We need the front cover of a suction fan: it closes the scroll and leads air in from the dust bin.

Datum: fan axis at the motor's face, z towards the bin, y up, in mm.
- The scroll's open rim is at z 14.4. Inside it is 64 wide and 52 high; corners at (32, 26) and (−32, −26) have radius 8, the other two 26. Its wall is 1.5.
- Two scroll ears end at z 7, at (−29.3, 19.5) and (29.3, −19.5). Screws of 2.2 × 13 come through them from z 0.
- The impeller is 50 in diameter, with its front at z 13.5 and an inlet of 24.
- The bin's rear wall is at z 21.5 on the axis and leans 1°, its foot nearer the bin's middle. A foam ring, 35 by 25 and 5 thick, seals against it and should be squeezed to 3.4.

Suction is 1,000 Pa; the foam pushes with 7 N. With the bin out, fingers must be kept off the impeller. Height available: 58. Yearly need: 100,000.

Loads are small and the shape is busy, which points to an ABS moulding. The cover is a 1.6 mm plate with the scroll's outline, 67 × 55 mm, so 1.5 mm stays free above and below.

A low rim centres it inside the scroll. I leave the rim out within 16 mm of the middle, where the scroll's wall passes the impeller at only 1 mm.

Two posts reach back to the ears at z 7, with 1.7 mm pilot holes. They stand outside the scroll's rounded corners, so the screws need no extra height. A plain round ear of 6.4 mm at each post would meet the plate over only 2.6 mm. Driving the screw twists this neck with about 0.1 N·m, which would give 100 / (1.6 × 2.6² / 6) = 55 MPa, and ABS yields at about 40. So a web 6.4 mm wide and as thick as the plate joins each ear to it; that brings the stress down to 100 / (1.6 × 6.4² / 6) = 9 MPa.

The foam ring needs a seat at 21.5 − 3.4 = 18.1 mm. A collar brings it there, 2.1 mm above the plate, and its face leans 1° with the bin's wall so that the squeeze is even. The collar is hollow from behind, which keeps its walls near 1.6 mm; under the leaning face they run from 1.3 to 1.9 mm.

The 24 mm inlet matches the impeller's. A cross of 1.4 mm bars would still pass a 9 mm rod, so it would stop an adult's finger but not a small child's, which may be under 6 mm thick. So four parallel bars of 1.4 mm guard the inlet, with their middles 2.7 and 8.1 mm to either side of the axis. Their gaps are 4 mm at most, and about three quarters of the inlet stays open.

The part in build123d (millimetres):

```python
"""Fan cover."""

import math
from functools import cache
from build123d import *

THIN = 1.6
RIB = 1.2
DRAFT, FINE_DRAFT = 1, 0.6
PLAY, LEAD_IN = 0.2, 0.3
SMALL_BOSS = 4.4
SMALL_PILOT = 1.7


def polar(radius, angle, centre=(0, 0)):
    return centre[0] + radius * math.cos(math.radians(angle)), centre[1] + radius * math.sin(math.radians(angle))


def lean(height, draft=DRAFT):
    return height * math.tan(math.radians(draft))


SCROLL_DEPTH = 14.4
INLET_D = 24
FAN_WALL = 1.5
VOLUTE = (32, 26)
VOLUTE_CORNER = 8
FAN_SCREWS, FAN_EAR, FAN_EAR_H = [polar(30.4, angle, (side * (VOLUTE[0] - VOLUTE[1]), 0)) for side, angle in ((-1, 140), (1, -40))], 6.4, 7
FAN_GASKET, FAN_COLLAR = (35, 25, 5), 2.1  # the bin squeezes the foam by 1.6


def outline(*corners):
    """A polygon; a corner's third number is its radius."""
    with BuildSketch() as plan:
        Polygon(*[corner[:2] for corner in corners], align=None)
        for x, y, *radius in corners:
            if radius and radius[0]:
                fillet(plan.vertices().sort_by_distance((x, y, 0))[0], radius[0])
    return plan.sketch


def span(x0, x1, y0, y1, radius=0):
    return outline((x0, y0, radius), (x1, y0, radius), (x1, y1, radius), (x0, y1, radius))


def spots(points, size, radius=0):
    """Circles of a diameter, or rectangles of a width and length, at the points."""
    with BuildSketch() as plan:
        with Locations(*points):
            if not isinstance(size, tuple):
                Circle(size / 2)
            elif radius:
                RectangleRounded(*size, radius)
            else:
                Rectangle(*size)
    return plan.sketch


def disc(diameter, at=(0, 0)):
    return spots([at], diameter)


def prism(plan, z0, z1, draft=DRAFT):
    """The plan drawn out from z0 to z1; it narrows on the way by the draft."""
    solids = []
    for face in plan.faces():
        solid = Solid.extrude(Pos(0, 0, z0) * face, (0, 0, z1 - z0))
        sides = [side for side in solid.faces() if abs(side.normal_at().Z) < 0.01]
        solids.append(solid.draft(sides, Plane.XY.offset(z0), draft if z1 > z0 else -draft) if draft else solid)
    return Part(solids)


def turned(*profile):
    """A profile of (radius, z) revolved about z."""
    with BuildPart() as round_part:
        revolve(Plane.XZ * outline(*profile), Axis.Z)
    return round_part.part


def pad(plan, z0, z1, draft=DRAFT):
    add(prism(plan, z0, z1, draft))


def pocket(plan, z0, z1, draft=DRAFT):
    add(prism(plan, z0, z1, draft), mode=Mode.SUBTRACT)


def cut(*tools):
    add(list(tools), mode=Mode.SUBTRACT)


def bores(points, diameter, mouth, end, lead_in=LEAD_IN, draft=0):
    """Holes along z, with a lead-in at the mouth; with draft, the diameter holds at the far end."""
    r, inward = diameter / 2, math.copysign(lead_in, end - mouth)
    tool = turned((0, mouth - inward), (r + lead_in, mouth - inward), (r + lead_in, mouth), (r + lean(abs(end - mouth), draft), mouth + inward),
                  (r, end), (0, end))
    cut(*[Pos(x, y) * tool for x, y in points])


ORIGIN = [(0, 0)]
ON_COLLAR = Location((0, 0, SCROLL_DEPTH + THIN + FAN_COLLAR), (-DRAFT, 0, 0))  # on the fan; it leans as the bin's wall does


def volute_plan(by=0):
    """Two volutes: each begins where the wall passes the impeller, above or below, and widens to a corner."""
    x, y, corner = VOLUTE[0] + by, VOLUTE[1] + by, VOLUTE_CORNER + by
    return outline((x, y, corner), (-x, y, y), (-x, -y, corner), (x, -y, y))


@cache
def make_fan_cover():
    face = SCROLL_DEPTH + THIN
    with BuildPart() as cover:
        ears = spots([(x - math.copysign(5, x), y) for x, y in FAN_SCREWS], (FAN_EAR + 10, FAN_EAR), 3)  # each with a web that joins it to the plate at full width
        pad(volute_plan(FAN_WALL) + ears, SCROLL_DEPTH, face, 0)
        pad(spots(FAN_SCREWS, SMALL_BOSS + PLAY), SCROLL_DEPTH, FAN_EAR_H, FINE_DRAFT)
        pad(volute_plan(-PLAY) - volute_plan(-PLAY - RIB) - span(-16, 16, -50, 50), SCROLL_DEPTH, SCROLL_DEPTH - 0.7, 0)  # centres it in the scroll
        bores(FAN_SCREWS, SMALL_PILOT, FAN_EAR_H, SCROLL_DEPTH)
        pad(disc(FAN_GASKET[0] + 0.2), face, face + FAN_COLLAR + 1)
        cut(ON_COLLAR * prism(disc(FAN_GASKET[0] + 2), 0, 3, 0))
        pocket(disc(FAN_GASKET[0] - 2 * THIN) - disc(INLET_D + 2 * THIN), SCROLL_DEPTH, SCROLL_DEPTH + FAN_COLLAR)
        bars = spots([(x, 0) for x in (-8.1, -2.7, 2.7, 8.1)], (1.4, INLET_D + 2))  # gaps of 4 at most stop even a small child's finger while the bin is out
        guard = prism(bars, SCROLL_DEPTH, face + FAN_COLLAR + 1, FINE_DRAFT)
        cut(prism(disc(INLET_D), SCROLL_DEPTH, face + FAN_COLLAR + 1, -FINE_DRAFT) - guard)
    return cover.part


result = make_fan_cover()
```
